240 a year, four to a valve. These pads keep two lifting levers level between a pair of steel side frames, so that the long gate on top cannot rock.

Take the lever's outer face as datum. The lever offers a 4.0 mm hole, 7 mm deep, for each pad. The frame's ground face is 2.0 mm away, and we want 0.2 mm of play between it and the pad. The hole's centre runs 30 mm from the frame's centreline, and a roller groove in the frame begins 26 mm from that line, so the track ends there.

The pad slides 58 mm up and 58 mm down in every cycle, at 50 mm/s, for half a million cycles. At the top the levers tilt to clamp the gate, which swings the lower pads another 5.5 mm away from the roller groove and back. Side load is light: only what the gate's tendency to rock puts on it. The place is outside the vacuum but gets hot when the valve is baked at 120 °C. The frame is the costly part and should not wear.

Over its life a lower pad, which goes farthest, slides 2 x (58 + 5.5) mm x 500,000 = 63.5 km against a ground steel face. Bronze CuSn12 runs well on steel and is the softer of the two, so the cheap pad wears and the frame is spared. It also stands the heat of the bake.

The head is 1.8 mm thick, which leaves the 0.2 mm of play in the 2 mm space. It is faced to that thickness from the shoulder, because the shoulder sets its place on the lever. Its diameter is 8 mm, so its edge just reaches the roller groove; a 10 mm head would hang 1 mm over it. The rim has a 0.5 mm chamfer so that it does not scrape.

A 4.03 mm stem is pressed into the 4 mm hole, with a tapered tip to start it. At 6 mm long it stops 1 mm short of the bottom, so the shoulder seats first. The whole pad is turned from bar.

The part in FreeCAD (millimetres):

```python
"""Guide pad. About its shoulder; the stem is pressed into a lever."""

import FreeCAD as App
import Part
from FreeCAD import Vector

TIGHT = 0.03
BREAK = 0.5
FRAME_X = 205
LEVER_X = 203
PAD_D = 8
PAD_GAP = 0.2
PAD_STEM_D = 4
PAD_STEM_L = 6
PAD_T = FRAME_X - PAD_GAP - LEVER_X


def turned(outline):
    """A solid of revolution about z from (radius, z) corners."""
    points = [Vector(radius, 0, z) for radius, z in outline]
    face = Part.Face(Part.makePolygon(points + points[:1]))
    return face.revolve(Vector(0, 0, 0), Vector(0, 0, 1), 360)


r, stem = PAD_D / 2, (PAD_STEM_D + TIGHT) / 2

result = turned([(0, -PAD_STEM_L), (stem - BREAK / 2, -PAD_STEM_L), (stem, 2 * BREAK - PAD_STEM_L), (stem, 0), (r, 0),
                 (r, PAD_T - BREAK), (r - BREAK, PAD_T), (0, PAD_T)])
Part.show(result)
```
